Two legs of a motion platform start from each corner of its base, and this mount carries their universal joints. The datum is on the base plate's top face, 538 mm from the plate's centre, with x outward and y across.

The joints' flanges sit at (24.8, ±66.7, 33.5) mm. Each faces upward but leans 35° from vertical, toward a heading ±150° from x. A flange is 100 mm across, with a 56.9 × 2 mm pilot. Its eight M6 bolts on an 84 mm circle reach 9 mm below its face, the nearest ones 22.5° to each side of the line of slope.

Below lies a 9.53 mm plate, which can be drilled as you wish, but screws come only from underneath. Each leg pushes or pulls up to 8.1 kN. The position must repeat when the mount is taken off. Indoor use; 180 a year.

Two seats that slope in different directions would mean much milling from solid. At 180 a year a sand casting in A356 gives the shape, and only the faces that matter are cut. It is two wedges, 116 mm wide, that meet in a mitre, with 2° of draft. Seats and underside carry 2.5 mm of stock. The underside is milled first, and the seats are set from it.

Each seat has a 57 × 2.5 mm recess for the pilot. Six of its M6 threads are 10.5 mm deep. The two at the thin end are drilled right through, because the underside is only 13.7 mm away along the bolt and a blind hole's drill would partly break out.

Six M8 threads, 18 mm deep, hold the mount from below. Three share a leg's pull, at 2.7 kN each on average. One dowel sits in a round hole and the other in a slot, so that their spacing need not be exact.

CAD program (build123d, mm):

```python
"""Lower mount."""

import math
from functools import cache
from build123d import *

def sin(degrees):
    return math.sin(math.radians(degrees))


def cos(degrees):
    return math.cos(math.radians(degrees))


def polar(radius, angle):
    return radius * cos(angle), radius * sin(angle)


FIT = 0.04  # clearance of a dowel across its slot
LEAD = 0.5  # lead-in chamfer
PITCH = {3: 0.5, 4: 0.7, 5: 0.8, 6: 1, 8: 1.25}
CORE = {3: 2.5, 4: 3.3, 5: 4.2, 6: 5, 8: 6.8}
REAM_STOCK = 0.2
CHIP_ROOM = 1.6  # drilled hole under a blind thread, in pitches
LOW_HALF = 81
LOW_Z = 84
SEAT_SLOPE = 35  # both seats, from horizontal
YOKE_H = 50  # flange face to cross centre
BOLT_CIRCLE, BOLTS, BOLT_START = 84, 8, 22.5  # bolt circle and pilot of the ISO 7646 flange 100
PILOT_D = 57
RECESS_DEPTH = 2.5
BOLT = 6
BOLT_THREAD = 10.5
BOLT_THROUGH = 17
BASE_T = 9.53
WEDGE_W, WEDGE_UP, WEDGE_DOWN, WEDGE_BACK = 116, 48, 53, 56  # width; seat above and below its centre; slope of the back
DRAFT, CAST_RADIUS, STOCK = 2, 4, 2.5
MOUNT_SCREW = 8
MOUNT_THREAD = 18
WEDGE_SCREWS = ((-44, 38), (-44, -22), (0, 0))  # along and across a wedge from its seat's centre
WEDGE_DOWEL, DOWEL, DOWEL_SUNK, DOWEL_SLOT = (-60, 12), (6, 16), 9, 8  # one dowel in a hole, the other in a slot


def circle_of(diameter, count, start=0):
    return [polar(diameter / 2, start + k * 360 / count) for k in range(count)]


FLIP = Rot(180, 0, 0)
BOLT_HOLES = circle_of(BOLT_CIRCLE, BOLTS, BOLT_START)
TOE_BOLTS = [BOLT_HOLES[0], BOLT_HOLES[-1]]  # on a seat, x runs toward the thin end
DEEP_BOLTS = BOLT_HOLES[1:-1]
WEDGES = [Pos(0, s * LOW_HALF) * Rot(0, 0, s * 150) * Pos(-YOKE_H * sin(SEAT_SLOPE), 0) for s in (1, -1)]
LOW_SEAT_H = LOW_Z - BASE_T - YOKE_H * cos(SEAT_SLOPE)
LOW_SEATS = [wedge * Pos(0, 0, LOW_SEAT_H) * Rot(0, SEAT_SLOPE, 0) for wedge in WEDGES]


def on_wedges(spots):
    return [tuple((wedge * Pos(along, -s * across)).position)[:2] for wedge, s in zip(WEDGES, (1, -1)) for along, across in spots]


MOUNT_HOLES, MOUNT_DOWELS = on_wedges(WEDGE_SCREWS), on_wedges([WEDGE_DOWEL])


def contour(corners):
    """Corners (diameter, z) or (diameter, z, chamfer) of a turned section, as points with the chamfers cut."""
    points = []
    for before, here, after in zip(corners[-1:] + corners, corners, corners[1:] + corners[:1]):
        for other in (before, after) if len(here) == 3 else (here,):
            step = here[2] / math.hypot((other[0] - here[0]) / 2, other[1] - here[1]) if other is not here else 0
            points.append((here[0] + (other[0] - here[0]) * step, here[1] + (other[1] - here[1]) * step))
    return points


def section(corners):
    """The half section of a turned piece, ready to revolve about z."""
    with BuildSketch(Plane.XZ) as sketch:
        Polygon(*[(d / 2, z) for d, z in contour(corners)], align=None)
    return sketch.sketch


class Bore(BasePartObject):
    """A hole that goes down from its place, in steps of (diameter, depth)."""

    def __init__(self, *steps):
        solids = [Solid.make_cylinder(d / 2, depth, Plane(origin=(0, 0, -depth))) for d, depth in steps]
        super().__init__(solids[0].fuse(*solids[1:]) if solids[1:] else solids[0], mode=Mode.SUBTRACT)


def drill_depth(size, thread):
    return thread + CHIP_ROOM * PITCH[size]


def tapped(size, thread):
    """The steps of a blind tapped hole."""
    return (size, thread), (CORE[size], drill_depth(size, thread))


def reamed(diameter, depth):
    """The steps of a blind dowel hole."""
    return (diameter, depth), (diameter - REAM_STOCK, depth + 0.6)


def recess():
    """Takes a yoke's pilot."""
    with BuildPart() as room:
        revolve(section([(0, 0), (PILOT_D + 2 * LEAD, 0), (PILOT_D, -LEAD), (PILOT_D, -RECESS_DEPTH), (0, -RECESS_DEPTH)]))
    return room.part


@cache
def lower_mount_casting():
    """Two wedges that meet in a mitre, with stock on the seats and underneath."""
    toe = WEDGE_DOWN * cos(SEAT_SLOPE) + STOCK
    ridge = (WEDGES[0] * Pos(-WEDGE_UP * cos(SEAT_SLOPE), 0, LOW_SEAT_H + WEDGE_UP * sin(SEAT_SLOPE)))
    with BuildPart() as casting:
        with BuildSketch(WEDGES[0] * Pos(toe, 0, -STOCK)):
            Rectangle(2 * WEDGE_W, WEDGE_W, align=(Align.MAX, Align.CENTER))
        extrude(amount=LOW_Z, taper=DRAFT)
        split(bisect_by=Plane(LOW_SEATS[0] * Pos(0, 0, STOCK)), keep=Keep.BOTTOM)
        split(bisect_by=Plane(ridge * Rot(0, -WEDGE_BACK, 0)), keep=Keep.BOTTOM)
        fillet([edge for edge in casting.edges() if edge.center().Z > 0], CAST_RADIUS)
        split(bisect_by=Plane.XZ, keep=Keep.BOTTOM)
        mirror(about=Plane.XZ)
        fillet(casting.edges().filter_by(Plane.XZ).sort_by_distance((0, 0, LOW_SEAT_H))[0], CAST_RADIUS)
    return casting.part


with BuildPart() as mount:
    add(lower_mount_casting())
    split(bisect_by=Plane.XY)
    for seat in LOW_SEATS:
        split(bisect_by=Plane(seat), keep=Keep.BOTTOM)
    with Locations(*LOW_SEATS):
        add(recess(), mode=Mode.SUBTRACT)
        with Locations(*DEEP_BOLTS):
            Bore(*tapped(BOLT, BOLT_THREAD))
        with Locations(*TOE_BOLTS):
            Bore((BOLT, BOLT_THROUGH))
    with Locations(*[Pos(*point) * FLIP for point in MOUNT_HOLES]):
        Bore(*tapped(MOUNT_SCREW, MOUNT_THREAD))
    with Locations(Pos(*MOUNT_DOWELS[0]) * FLIP):
        Bore(*reamed(DOWEL[0], DOWEL_SUNK))
    with BuildSketch(Pos(*MOUNT_DOWELS[1])):
        SlotOverall(DOWEL_SLOT, DOWEL[0] + FIT, rotation=90)
    extrude(amount=DOWEL_SUNK, mode=Mode.SUBTRACT)

result = mount.part
```
